Both flanks of an animatronic dinosaur swell together as it breathes, pushed by two rods from one gear motor. This part joins the motor's shaft to the rods. The shaft is 18 mm in diameter and ends 21.5 mm from its shoulder, with a 6 mm key, 20 mm long, that stands 2.5 mm proud and an M6 thread in its end. The rods lead off to opposite sides, and each must travel about 20 mm while the shaft rocks through some 30 degrees. Their ball ends have 12 mm bores, are held by M12 screws, and run on the side away from the motor. A fixed plate lies 12 mm behind the shaft's shoulder. The motor gives 26 N m lasting and 73 N m when stalled. It works outdoors under a rain-tight skin, and 20 a year are needed.

Two rods that move in opposite directions need two pins half a turn apart, so this is a straight bar with the shaft in its middle. At 40 mm radius, a 29 degree rock gives 19.4 mm of travel. Shared equally, 26 N m makes 325 N in each rod.

It is milled from C45 flat bar, 22 mm thick, so that the shaft stops 0.5 mm short of its face. The shaft's shoulder and an end washer can then clamp it without a separate hub. The key bears over about 20 mm: 73 N m at 9 mm radius is 8.1 kN, or some 160 MPa on its 2.5 mm height, which C45 takes.

The middle is 40 mm wide, which leaves 11 mm of steel beside the shaft. The keyway points along the bar, where there is most metal. The ends are 28 mm wide round the tapped M12 holes. Zinc plating guards against damp.

CAD program (CadQuery, mm):

```python
"""Double crank. z = 0 is the face toward the rods; the shaft's shoulder bears on the face at z = 22."""

import math
import cadquery as cq

LEAD_IN = 0.5
shaft, arm, key = 18, 22, 6
hub, pins = 20, (40, -40)
CRANK_END = 14

key_top = shaft / 2 + 2.5  # DIN 6885

# The straight edges touch the hub and the crank's ends at the same angle
c = (hub - CRANK_END) / pins[0]
s = math.sqrt(1 - c**2)
hub_x, hub_y = hub * c, hub * s
end_x, end_y = pins[0] + CRANK_END * c, CRANK_END * s
tip = pins[0] + CRANK_END

result = (
    cq.Workplane("XY")
    .moveTo(hub_x, -hub_y)
    .lineTo(end_x, -end_y)
    .threePointArc((tip, 0), (end_x, end_y))
    .lineTo(hub_x, hub_y)
    .threePointArc((0, hub), (-hub_x, hub_y))
    .lineTo(-end_x, end_y)
    .threePointArc((-tip, 0), (-end_x, -end_y))
    .lineTo(-hub_x, -hub_y)
    .threePointArc((0, -hub), (hub_x, -hub_y))
    .close()
    .extrude(arm)
    .faces(">Z")
    .workplane(origin=(0, 0, 0))
    .cskHole(shaft, shaft + 2 * LEAD_IN, 90)
)

keyway = cq.Workplane("XY").box(key_top + 0.3, key, arm, centered=(False, True, False))
result = result.cut(keyway)

result = (
    result.faces(">Z")
    .workplane(origin=(0, 0, 0))
    .pushPoints([(x, 0) for x in pins])
    .hole(12)
)
```
